This hub carries an encoder's glass code disc on a motor shaft and runs in the encoder's own bearings, at up to 3,000 rpm. Heights are from the shaft's shoulder, 16 mm across. The shaft ends in a stub 8.98 across and 9 high, with an M4 thread in its end. Two bearings, 15 × 24 × 5, start at 2 and 9.5. Above them the fixed housing has a lip of 21.5 mm bore that ends at 15.5. The disc is 37 across, 14 in the bore and 1 thick, and lies from 18 to 19. It must be shifted sideways until its track runs within 0.002 mm, then bonded. Sensors face it from 20.2, and the circuit board above has a 9 mm hole for a driver. Make 40,000 a year, clean enough to work beside open optics.

Run-out between the bearings and the shaft bore loads the small bearings at every turn, so bore and bearing seat are turned in one chucking. I use 303 stainless: it cuts freely and needs no plating that could flake onto the disc.

The bearing seat is 14.98 mm, which leaves 0.01 mm a side for adhesive. A 17.5 mm collar stops the upper bearing's inner ring and passes through the housing lip with 2 mm to spare. Above the lip the hub widens to a 24 mm flange, a flat seat for the disc.

The disc's spigot is 13.8 mm across. Its 0.1 mm of play a side is the room for centring the track.

The bore is 9.5 mm deep over a 9 mm stub, so the hub seats on the shoulder and not on the stub's end. An M4 screw clamps it. Its head lies in a 7.5 mm counterbore, 6 mm deep, below the disc and in line with the board's hole.

The model, in CadQuery:

```python
"""Encoder hub. The shaft's shoulder, from which heights are given, lies at z = 119."""

import cadquery as cq

PLAY = 0.02
SMALL_BEARING, SMALL_BEARING_Z = (15, 24, 5), 121
SMALL_WAVE = ((21, 23.6), 0.25, 3, 2.5, 4)
TAIL_Z = 119
STUB_D = 9
HUB_COLLAR_R, HUB_FLANGE_R, HUB_FLANGE_Z, HUB_SCREW_Z, HUB_BORE_Z, COUNTERBORE_D = 8.75, 12, 135.5, 132, 128.5, 7.5
DISC_Z = 137
DISC_T = 1
DISC_BORE_R = 7
DISC_ROOM = 0.1  # a side: the disc is shifted until its track runs within 0.002 in the encoder's own bearings, and then bonded
CLEAR = {2.5: 2.9, 3: 3.4, 4: 4.5}


def profile(*points):
    """A half section through the axis, from (r, z) corners."""
    return cq.Workplane("XZ").polyline(points).close()


SMALL_PLACES = (SMALL_BEARING_Z, SMALL_BEARING_Z + SMALL_BEARING[2] + SMALL_WAVE[3])
SMALL_END = SMALL_PLACES[1] + SMALL_BEARING[2]
HUB_R, HUB_TOP, DISC_SEAT_R = (SMALL_BEARING[0] - PLAY) / 2, DISC_Z + DISC_T, DISC_BORE_R - DISC_ROOM
HUB_OUTSIDE = [(HUB_R - 0.3, TAIL_Z), (HUB_R, TAIL_Z + 0.3), (HUB_R, SMALL_END), (HUB_COLLAR_R, SMALL_END), (HUB_COLLAR_R, HUB_FLANGE_Z),
               (HUB_FLANGE_R, HUB_FLANGE_Z), (HUB_FLANGE_R, DISC_Z), (DISC_SEAT_R, DISC_Z), (DISC_SEAT_R, HUB_TOP - 0.3), (DISC_SEAT_R - 0.3, HUB_TOP)]
HUB_BORE = [(STUB_D / 2 + 0.3, TAIL_Z), (STUB_D / 2, TAIL_Z + 0.3), (STUB_D / 2, HUB_BORE_Z), (CLEAR[4] / 2, HUB_BORE_Z)]

hub = profile(
    *HUB_OUTSIDE, (COUNTERBORE_D / 2, HUB_TOP), (COUNTERBORE_D / 2, HUB_SCREW_Z), (CLEAR[4] / 2, HUB_SCREW_Z), *HUB_BORE[::-1]
).revolve(360, (0, 0, 0), (0, 1, 0))

result = hub
```
